Four AA cells power a small robot car. They sit in a bought open holder, which must stay put when the car is turned over, yet come out by hand once the car is open. This piece fixes the holder to the car's floor.

Datum: the floor's upper face, below the holder's middle; x forward, y left.

- Holder: 32 mm in x, 58 mm in y, 30 mm high, corners R1; 105 g with cells.
- Its leads leave the left end from two eyelets, 3.5 mm across, at x = ±7.75, 22.75 mm above its underside.
- Floor: 1.2 mm thick, with 3.5 mm locating holes at y = ±8. Thread-forming 3 x 8 screws come up at y = ±21.
- Motors stand from x = 20.5 forward; the rear wall is at least 25 mm behind the datum.
- Switch lugs hang down to 45 mm above the floor.
- Five a year.

Turned over, the pack pulls with only 1 N, so snap arms are enough and no strap is needed.

The screws come from below and reach 6.8 mm past the floor, so their pilots are 8 mm deep. That sets the shelf 9.5 mm above the floor, with 1.5 mm of nylon left over each pilot. A rib under the shelf ties the two screw bosses to the two locating pins.

Walls 1.4 mm thick surround the holder with 0.3 mm play. The end walls stop at 29 mm, 1.5 mm below the eyelets. The long sides drop to 15 mm, so finger and thumb can grip the pack.

Four arms rise to 42 mm and hook 0.6 mm over the holder's ends. They are free over 10.7 mm, so the strain is 1.5 x 1.4 x 0.6 / 10.7² = 1.1 %, which PA12 takes each time the cells are changed. The piece is sintered lying on its long side, so that the arms bend along the layers.

CAD program (CadQuery, mm):

```python
"""Battery cradle. Stands on the car's floor, z = 0, and holds the pack behind the motors; the pack clicks in from above."""

import cadquery as cq

BATTERY_RISE = 9.5
PILOT_HOLE, PILOT_LEAD, BOSS_D, BOSS_L = 2.4, 0.4, 6.4, 8  # for the thread-forming screws that come up through the floor
PIN_D = 3
PIN_H = 1.1
PIN_LEAD = 0.4
PIN_PITCH = 16
HOLDER_L = 58
HOLDER_W = 32
HOLDER_H = 30
HOLDER_R = 1
CRADLE_T, CRADLE_PLAY, CRADLE_END_H = 1.4, 0.3, 29
CRADLE_SIDE_H, CRADLE_LEAD = 15, 0.7  # finger and thumb grip the pack above the low sides
CRADLE_SCREW_PITCH = 42
CATCH_W, CATCH_PITCH = 3.5, 24  # four arms hook over the holder's end walls
CATCH_BARB, CATCH_PLAY, CATCH_LAND, CATCH_HEAD = 0.6, 0.2, 0.4, 2.4  # a thumb presses two of them aside with about 4 N
CRADLE_SCREWS = [(0, s * CRADLE_SCREW_PITCH / 2) for s in (-1, 1)]
PINS = [(0, s * PIN_PITCH / 2) for s in (-1, 1)]


def pin_pair():
    """Two locating pins, standing on z = 0."""
    return (
        cq.Workplane("XY")
        .pushPoints(PINS)
        .circle(PIN_D / 2)
        .extrude(PIN_H)
        .faces(">Z")
        .edges()
        .chamfer(PIN_LEAD)
    )


def screw_pilot():
    """The hole for a thread-forming screw that comes from below z = 0."""
    return (
        cq.Workplane("XZ")
        .polyline([
            (0, 0),
            (PILOT_HOLE / 2 + PILOT_LEAD, 0),
            (PILOT_HOLE / 2, PILOT_LEAD),
            (PILOT_HOLE / 2, BOSS_L),
            (0, BOSS_L),
        ])
        .close()
        .revolve(360, (0, 0, 0), (0, 1, 0))
    )


width, length, r = HOLDER_W + 2 * CRADLE_PLAY, HOLDER_L + 2 * CRADLE_PLAY, HOLDER_R + CRADLE_PLAY
y, tip, top = length / 2, HOLDER_L / 2 - CATCH_BARB, BATTERY_RISE + HOLDER_H + CATCH_PLAY
pins, pilot = pin_pair(), screw_pilot()

arms = (
    cq.Workplane("YZ")
    .polyline([
        (y, BATTERY_RISE),
        (y + CRADLE_T, BATTERY_RISE),
        (y + CRADLE_T, top + CATCH_HEAD),
        (y + CRADLE_LEAD, top + CATCH_HEAD),
        (tip, top + CATCH_LAND),
        (tip, top),
        (y, top),
    ])
    .close()
    .extrude(CATCH_W / 2, both=True)
    .mirror("XZ", union=True)
)

outside = cq.Sketch().rect(width + 2 * CRADLE_T, length + 2 * CRADLE_T).vertices().fillet(r + CRADLE_T)
inside = cq.Sketch().rect(width, length).vertices().fillet(r)

cradle = (
    cq.Workplane("XY")
    .placeSketch(outside)
    .extrude(CRADLE_END_H)
    .cut(cq.Workplane("XY").placeSketch(inside).extrude(CRADLE_END_H))
)
inner_rim = cq.selectors.BoxSelector(
    (-width / 2 - 0.1, -length / 2 - 0.1, CRADLE_END_H - 0.1),
    (width / 2 + 0.1, length / 2 + 0.1, CRADLE_END_H + 0.1),
    boundingbox=True,
)
cradle = cradle.edges(inner_rim).chamfer(CRADLE_LEAD)
cradle = cradle.cut(
    cq.Workplane("XY", origin=(0, 0, CRADLE_SIDE_H))
    .box(2 * width, CRADLE_SCREW_PITCH + BOSS_D, CRADLE_END_H, centered=(True, True, False))
)

shelf = cq.Workplane("XY", origin=(0, 0, BATTERY_RISE)).placeSketch(inside).extrude(-CRADLE_T)

# a rib under the shelf ties bosses and pins together
rib = (
    cq.Workplane("XY")
    .rect(CRADLE_T, length)
    .extrude(BATTERY_RISE)
    .union(cq.Workplane("XY").pushPoints(CRADLE_SCREWS).circle(BOSS_D / 2).extrude(BATTERY_RISE))
    .union(cq.Workplane("XY").pushPoints(PINS).circle(PIN_D / 2).extrude(BATTERY_RISE))
)
cradle = cradle.union(shelf).union(rib)

for s in (-1, 1):
    cradle = cradle.union(arms.translate((s * CATCH_PITCH / 2, 0, 0)))
cradle = cradle.union(pins.rotate((0, 0, 0), (1, 0, 0), 180))
for screw_x, screw_y in CRADLE_SCREWS:
    cradle = cradle.cut(pilot.translate((screw_x, screw_y, 0)))

result = cradle
```
